Five idlers guide the toothed belt that tows a tape robot's carriage; at 3,000 robots that makes 15,000 a year. Each turns on a 623 ball bearing (3 x 10 x 4 mm) whose underside is the datum, z = 0. The belt is 3.2 mm wide and 1.1 mm thick over its teeth, runs from z = 0.5 to 3.7 and bears on a 12 mm diameter, with its teeth or its back inward. Each strand pulls up to 15 N, and the wrap can be half a turn. The tray's floor lies at z = -1.4, and a carriage passes at z = 6.2. Round the axis a circle of 15.6 mm is free. A 6 mm retaining clip sits on the stud just above the bearing.

Half a turn of belt puts about 30 N on the bearing, so strength is no issue; the belt must run true and stay on. I turn the idler from aluminium bar, with the bearing seat and the belt groove cut in one set-up so that they are concentric.

The groove is 3.6 mm wide, 0.2 mm more than the belt on each side. The flanges are 15 mm across. A belt on the 12 mm run measures 14.2 mm outside, so they stand 0.4 mm above it. The seat is 10.02 mm, a slip fit for retaining compound; a press fit could squeeze the small bearing, as only 1 mm of metal lies under the belt.

A lip with an 8.6 mm opening stops the outer ring at the top and leaves room for the clip inside it. But the clip is pushed onto the stud from the side, and the lip, 0.6 mm higher than the bearing, bars its way once the idler is in place. So the bare bearing must go on the stud first, then the clip, and last the idler, lowered over both. The retaining compound goes on the outer ring, not in the seat, so that the idler wipes the excess down and away from the lip. The whole idler is 5 mm high, from z = -0.4 to 4.6, and clears both floor and carriage.

CAD program (build123d, mm):

```python
"""Idler. z = 0 is the underside of its bearing."""

from build123d import *

IDLER_D = 12
IDLER_FLANGE = 15


def turned(profile):
    """Revolves a half section of (radius, z) about z."""
    with BuildSketch(Plane.XZ) as section:
        Polygon(*profile, align=None)
    revolve(section.sketch, Axis.Z)


IDLER_UNDER, IDLER_SEAT, IDLER_TOP, IDLER_GROOVE, IDLER_BORE, IDLER_LIP = -0.4, 4, 4.6, (0.3, 3.9), 10.02, 8.6

rim, run, bore = IDLER_FLANGE / 2, IDLER_D / 2, IDLER_BORE / 2
with BuildPart() as idler:
    turned([(bore + 0.3, IDLER_UNDER), (rim, IDLER_UNDER), (rim, IDLER_GROOVE[0]), (run, IDLER_GROOVE[0]), (run, IDLER_GROOVE[1]), (rim, IDLER_GROOVE[1]), (rim, IDLER_TOP),
            (IDLER_LIP / 2, IDLER_TOP), (IDLER_LIP / 2, IDLER_SEAT), (bore, IDLER_SEAT), (bore, IDLER_UNDER + 0.3)])

result = idler.part
```
